A small lead screw spreads each of three fingers on a robot hand. Its upper bearing is yours: it must guide the screw, hold it down, and let the fitter set its end play to 0.02 mm. That makes 1,200 a year.

Heights count from the gearmotor's face. The steel screw has a collar 4.4 mm across whose top is at 4.24 mm, and above it a neck of 3.17 mm. Its M3 thread follows, from 7.2 to 12.7 mm. The aluminium frame around it is threaded M5 x 0.5 from the motor up to 7.1 mm; the motor's own nose uses the lowest 2.5 mm. Above the thread is a 5.5 mm guide bore, the only way in once the motor is fitted. A brass nut slides in that bore and must come to rest at 7.2 mm, which is the finger's straight position.

The screw pulls upward with up to 181 N while turning. Grease, indoors.

End play has to be set on the bench, so the bush is a threaded gland. It goes down the guide bore and screws into the frame's own M5 x 0.5 thread, above the motor's nose. The fitter turns it down onto the collar, then backs it off 15°: 0.5 mm × 15/360 = 0.02 mm. Thread locker keeps it there.

It is turned from phosphor bronze, because the steel collar rubs on its lower face. Between the 3.2 mm bore and the 4.4 mm collar lie 7.2 mm², so 181 N press with 25 MPa. The bore gives the neck 0.03 mm of play.

At 2.95 mm long, it fills the height between the collar and the nut's resting place, and its top serves as the nut's stop. A driver can reach only that face, so it has a cross slot 1 mm wide and 0.6 mm deep. The screw's thread stands up through the bush, so the driver is forked to straddle it. The lower edge is chamfered to start the thread.

The model, in CadQuery:

```python
"""Screw bush. A threaded gland. It takes the lead screw's pull, and sets its end play.

Modelled upside down: z = 0 is the slotted top, 7.2 above the motor's face, and z runs down toward the motor.
"""

import cadquery as cq

LEAD_IN = 0.3
PIVOT_Z = -15.5
LINK_L = 6
NUT_L = 7.8
SPREAD_FACE = -36.5
SPREAD_NOSE_D = 5
GUIDE_FLOOR = PIVOT_Z - LINK_L - NUT_L  # the nut stops here when its finger stands straight
SCREW_BUSH_BORE = 3.2
SCREW_BUSH_LOW = 4.25
SCREW_BUSH_TOP = GUIDE_FLOOR - SPREAD_FACE
SCREW_BUSH_SLOT = 1
SCREW_BUSH_SLOT_DEEP = 0.6

SCREW_BUSH_L = SCREW_BUSH_TOP - SCREW_BUSH_LOW

slot = cq.Workplane("XY").box(
    2 * SPREAD_NOSE_D, SCREW_BUSH_SLOT, SCREW_BUSH_SLOT_DEEP, centered=(True, True, False)
)

bush = (
    cq.Workplane("XY")
    .circle(SPREAD_NOSE_D / 2)
    .extrude(SCREW_BUSH_L)
    .faces(">Z")
    .edges()
    .chamfer(LEAD_IN)
    .faces(">Z")
    .workplane()
    .hole(SCREW_BUSH_BORE)
    .cut(slot)
)

result = bush
```
